- Links a spur gear to a bevel pinion in a robot's wrist.
- Datum: the outer face of the spur gear, which is 12 mm wide with a 14 mm bore and a 5 mm key.
- Rear bearing, 17 × 30 × 7: from 18 to 25 mm.
- The bought bevel pinion has a 17 mm shank, which ends at 116.5 mm, with a 5 × 16 key from 123 to 139 mm.
- The front bearing sits on that shank. A washer in front of it begins at 140 mm.
- Between the bearings the part turns in a 35 mm bore.
- Torque: up to 22.5 N m, reversing.
- The spur gear must come off without loading the bearings.
- Two in each robot, 3,000 a year.

The pinion's shank already carries the front bearing, so this shaft ends in a socket that grips the shank: 17 mm bore, 25.5 mm deep, ground for a shrink fit and slotted for the key. Round it the shaft is 32 mm, which leaves 5.2 mm of wall over the keyway and 1.5 mm to the housing. A 6 mm cross hole ends the keyway, so the slotting tool can drop its chip.

The body is 24 mm. It steps down to a 20 mm shoulder and a 17 mm seat for the rear bearing, then to 14 mm for the spur gear. There the keyseat leaves about 11 mm of sound section, and 22.5 N m give about 90 MPa. 42CrMo4 bears that easily.

A groove outside the gear takes a circlip. An M5 thread in the end lets a bolt draw the gear on or off. The seats are ground after turning.

The model, in build123d:

```python
"""Pinion shaft."""

import math
from collections import namedtuple
from build123d import *

K5 = 0.01
LEAD_IN = 0.5
SHRINK, SMALL_SHRINK = 0.02, 0.01  # on the diameter, in keyed joints that go together warm: the socket on the pinion's shank, and the spur gear on its seat
SHIM = 0.5  # nominal; shims are picked in steps of 0.02
PITCH = {3: 0.5, 4: 0.7, 5: 0.8, 6: 1, 8: 1.25, 10: 1.5, 12: 1.75, 16: 2}  # ISO 261, coarse
CENTRE = [(0, 0)]
CUT = Mode.SUBTRACT


def polar(radius, angle, centre=(0, 0)):
    return centre[0] + radius * math.cos(math.radians(angle)), centre[1] + radius * math.sin(math.radians(angle))


def ring(pcd, count, start=0, centre=(0, 0)):
    return [polar(pcd / 2, start + 360 * k / count, centre) for k in range(count)]


def swung(places, angle, centre=(0, 0)):
    """Spots or circles turned about the origin, then moved to a centre."""
    c, s = polar(1, angle)
    return [(centre[0] + a * c - b * s, centre[1] + a * s + b * c, *rest) for a, b, *rest in places]


def point(side, spot, level):
    """A spot is (y, z) across X, (x, z) across Y and (x, y) across Z; the level lies along that axis. An angle is the side +X, turned about Z; a rotation is +Z, turned by it."""
    a, b = spot
    if isinstance(side, Location):
        return (side * Pos(a, b, level)).position
    if not isinstance(side, str):
        return Vector(*swung([(level, a)], side)[0], b)
    return Vector({"X": (level, a, b), "Y": (a, level, b), "Z": (a, b, level)}[side[-1]])


def way(side):
    return point(side, (0, 0), -1 if side in ("-X", "-Y", "-Z") else 1)


def rising(side):
    """The way in which a side's levels grow."""
    return point(side, (0, 0), 1)


def plane(side, spot=(0, 0), level=0):
    return Plane(point(side, spot, level), point(side, (1, 0), 0), way(side))


def on(side, spot=(0, 0), level=0):
    """The place of a piece whose Z points to that side."""
    return plane(side, spot, level).location


def arcs(circles):
    """Start, middle and end of each arc of a taut band round circles (a, b, r), counter-clockwise; a negative radius is a hollow."""
    normals = []
    for (a, b, r), (c, d, s) in zip(circles, circles[1:] + circles[:1]):
        normals.append(math.degrees(math.atan2(d - b, c - a) - math.acos((r - s) / math.hypot(c - a, d - b))))
    found = []
    for (a, b, r), start, end in zip(circles, normals[-1:] + normals, normals):
        turn = (end - start) % 360 if r > 0 else -((start - end) % 360)
        found.append([polar(r, start + turn * part, (a, b)) for part in (0, 0.5, 1)])
    return found


def band(axis, circles, level):
    """The face inside that band, across an axis."""
    if len(circles) == 1:
        return Face(Wire.make_circle(circles[0][2], plane(axis, circles[0][:2], level)))
    corners = [[point(axis, p, level) for p in arc] for arc in arcs(circles)]
    edges = []
    for arc, following in zip(corners, corners[1:] + corners[:1]):
        if (arc[0] - arc[2]).length > 1e-6:
            edges.append(Edge.make_three_point_arc(*arc))
        edges.append(Edge.make_line(arc[2], following[0]))
    return Face(Wire(edges))


def pad(axis, circles, start, end, mode=Mode.ADD):
    extrude(band(axis, circles, start), end - start, dir=rising(axis), mode=mode)


def spun(axis, profile, spot=(0, 0), mode=Mode.ADD):
    """A revolve of a closed profile of (radius, level) or (radius, level, fillet)."""
    wire = Wire.make_polygon([point(axis, (spot[0] + p[0], spot[1]), p[1]) for p in profile])
    section = Face(wire)
    for r, level, *radius in profile:
        if radius:
            corner = section.vertices().sort_by_distance(point(axis, (spot[0] + r, spot[1]), level))[0]
            section = section.fillet_2d(radius[0], [corner])
    revolve(section, Axis(point(axis, spot, 0), way(axis)), mode=mode)


Cut = namedtuple("Cut", "kind name where d top floor cored pitch", defaults=[0])


def pocket(name, circles, top, floor):
    return Cut("pocket", name, circles, 0, top, floor, 0)


def drilled(name, spots, d, top, floor):
    return Cut("drill", name, spots, d, top, floor, 0)


def tapped(name, spots, d, top, floor, pitch=None):
    return Cut("tap", name, spots, d, top, floor, 0, pitch or PITCH[d])


def draw_thread(d, top, floor):
    """A tapped centre hole, DIN 332 D, for the bolt that draws a hub on or off without loading a bearing."""
    return tapped("draw thread", CENTRE, d, top, floor)


def pilot_hole(cut):
    """Diameter and full depth of the drilled hole under a cut."""
    depth = abs(cut.top - cut.floor)
    if cut.kind == "tap":
        return round(cut.d - cut.pitch, 1), depth + 3 * cut.pitch
    return round(cut.d, 1) - 0.15 if cut.kind == "ream" else cut.d, depth


def hole_tool(cut):
    """What a round cut takes away, from z = 0 downward."""
    r, depth = cut.d / 2, abs(cut.top - cut.floor)
    wall = [(r + LEAD_IN, 0), (r, -LEAD_IN), (r, -depth)] if cut.kind == "seat" else [(r, 0), (r, -depth)]
    tip = -depth
    if cut.kind in ("drill", "tap", "ream"):
        core, deep = pilot_hole(cut)
        wall += [(core / 2, -depth), (core / 2, -deep)] if deep > depth else []
        tip = -deep - core / 2 * math.tan(math.radians(20))
    return Solid.revolve(Face(Wire.make_polygon([(x, 0, z) for x, z in [(0, 0), *wall, (0, tip)]])), 360, Axis.Z)


def machine(cuts):
    """Takes the cuts of each side from the piece that is being built."""
    for side, listed in cuts.items():
        for cut in listed:
            if cut.kind in ("face", "pocket"):
                pad(side, cut.where, cut.top, cut.floor, CUT)
            elif cut.kind == "spigot":
                lead = math.copysign(LEAD_IN, cut.floor - cut.top)
                spun(side, [(cut.d / 2 - LEAD_IN, cut.top), (cut.d / 2, cut.top + lead), (cut.d / 2, cut.floor), (cut.cored / 2, cut.floor), (cut.cored / 2, cut.top)], mode=CUT)
            elif cut.kind == "chamfer":
                start, end = (point(side, spot, cut.top) for spot in cut.where)
                corners = [Plane(start, way(side), end - start).from_local_coords(p) for p in ring(2 * abs(cut.top - cut.floor), 4)]
                add(Solid.extrude(Face(Wire.make_polygon(corners)), end - start), mode=CUT)
            else:
                tool = hole_tool(cut)
                add([on(side, spot, cut.top) * tool for spot in cut.where], mode=CUT, clean=False)


def block(lo, hi):
    return Solid.make_box(*(b - a for a, b in zip(lo, hi)), Plane(lo))


def contour(steps, sign=1):
    """The (radius, z) corners of steps [z, d, z, d, ... z] with a lead-in on each edge; sign -1 for a bore."""
    levels, sizes, found = steps[::2], steps[1::2], []
    for k, d in enumerate(sizes):
        for end, inward in ((levels[k], 1), (levels[k + 1], -1)):
            beyond = sizes[:k] if inward > 0 else sizes[k + 1:]
            proud = d and all(size and sign * (d - size) > 2.5 * LEAD_IN for size in beyond)
            found += [(d / 2 - sign * LEAD_IN, end), (d / 2, end + inward * LEAD_IN)][::inward] if proud else [(d / 2, end)]
    return found


def stepped(outside, inside=None):
    """A turned shape along Z."""
    spun("Z", contour(outside) + contour(inside or [outside[0], 0, outside[-1]], -1)[::-1])


KEYS = {12: (4, 1.8), 14: (5, 2.3), 17: (5, 2.3), 19: (6, 2.8), 25: (4, 1.8)}  # DIN 6885: width, and depth in the hub; 25 is a hollow shaft


def keyway(bore, start, end):
    width, depth = KEYS[bore]
    add(block((0, -width / 2, start), (bore / 2 + depth, width / 2, end)), mode=CUT)


def run_out(bore, level, outside):
    """The cross hole in which the slotting tool drops its chip, at the end of a blind keyway."""
    return {"+X": [drilled("keyway run-out", [(0, level)], KEYS[bore][0] + 1, outside / 2, bore / 2 - 2)]}


def key_floor(shaft):
    """How far the floor of a keyseat lies from the axis."""
    width, depth = KEYS[shaft]
    return shaft / 2 + depth - 0.3 - width


def keyseats(*keys):
    """Keys are (shaft, start, length)."""
    cuts = []
    for shaft, start, length in keys:
        r = KEYS[shaft][0] / 2
        cuts.append(pocket("keyseat", [(0, start + r, r), (0, start + length - r, r)], shaft / 2 + 0.5, key_floor(shaft)))
    return {"+X": cuts}


BEARINGS = {"6003": (17, 35, 10), "6007": (35, 62, 14), "6203": (17, 40, 12), "6204": (20, 47, 14), "6805": (25, 37, 7), "6806": (30, 42, 7), "6809": (45, 58, 7),
            "6903": (17, 30, 7), "7005": (25, 47, 12), "7012": (60, 95, 18), "7013": (65, 100, 18)}
ROOM_FLOOR, PINION_BACK = 18, 152
REAR_SEAT, FRONT_SEAT = ROOM_FLOOR, PINION_BACK - SHIM - 10
ECCENTRIC_L = BEARINGS["6903"][2]
SOCKET_D, SUPPORT_T = 32, 1.5  # the socket for the bevel pinion, and the washer between its mouth and the bearing
SOCKET_END = FRONT_SEAT - SUPPORT_T
SHANK_D = 17
SHANK_L = 35.5
PINION_KEY = (14, 1, 10)
PINION_SHAFT_STEPS = ([-3, 13.9, -1.1, 13.4, 0, 14 + SMALL_SHRINK, 12, SHANK_D + K5, REAR_SEAT + ECCENTRIC_L, 20, REAR_SEAT + 10, 24, SOCKET_END - 34, SOCKET_D, SOCKET_END],
                      [-3, 0, PINION_BACK - SHANK_L - 2, SHANK_D + K5 - SHRINK, SOCKET_END])
PINION_KEYWAY = (SHANK_D, SOCKET_END - 20, SOCKET_END)
PINION_SHAFT_HOLES = {**run_out(*PINION_KEYWAY[:2], SOCKET_D), "-Z": [draw_thread(5, -3, 6)]}

with BuildPart() as piece:
    stepped(*PINION_SHAFT_STEPS)
    keyway(*PINION_KEYWAY)
    machine(keyseats(PINION_KEY))
    machine(PINION_SHAFT_HOLES)

result = piece.part
```
